- Function: joins the two fixed uprights of a stacker's mast and seats them on the chassis wall. An upper and a lower one per truck, 600 a year.
- Datum: the middle of the tie, on the truck's centre line.
- Uprights: 55 mm wide rear faces, with their outer backs at y = ±345 mm.
- The chassis wall is parallel to those faces, 25 mm behind them. It is 10 mm thick, with clearance holes for M16 bolts at y = ±100 and ±280 mm, mid-height. The bolts come from the rear, and nothing can be reached in front.
- The worst load is at the upper tie: 31 kN pulling away from the wall, half from each upright.
- The lower tie holds an M12 x 1 proximity switch at its centre.

With no access in front there can be no nuts, so the tie itself takes the threads. The 25 mm gap sets its thickness and gives each M16 bolt 25 mm of thread, about one and a half diameters.

The plate is 690 mm long, flush with the uprights' backs, and 100 mm high. The outer bolts sit about 37 mm from the middle of each upright's face. If they take all the pull, the section through the hole sees 15,500 x 37 / 8,750 = 66 MPa, which S355 carries easily.

The blank is laser-cut, then drilled and tapped. Every tie gets the M12 x 1 centre thread, so upper and lower are one piece.

The part in CadQuery (millimetres):

```python
"""Mast tie. Y and Z start at its middle; X points to the rear and starts 258 in front of the uprights' rear faces, so that the tie lies at X = 258 to 283."""

import cadquery as cq

WALL_X = 283
RAIL_W = 120
OUTER_X = 198
OUTER_Y = 345
OUTER_REAR = OUTER_X + RAIL_W / 2
TIE_H = 100
TIE_BOLTS = (-280, -100, 100, 280)

result = (
    cq.Workplane("YZ", origin=(OUTER_REAR, 0, 0))
    .rect(2 * OUTER_Y, TIE_H)
    .extrude(WALL_X - OUTER_REAR)
    .pushPoints([(y, 0) for y in TIE_BOLTS])
    .circle(16 / 2)
    .cutThruAll()
    .pushPoints([(0, 0)])
    .circle(12 / 2)  # the lower tie carries the mast switch
    .cutThruAll()
)
```
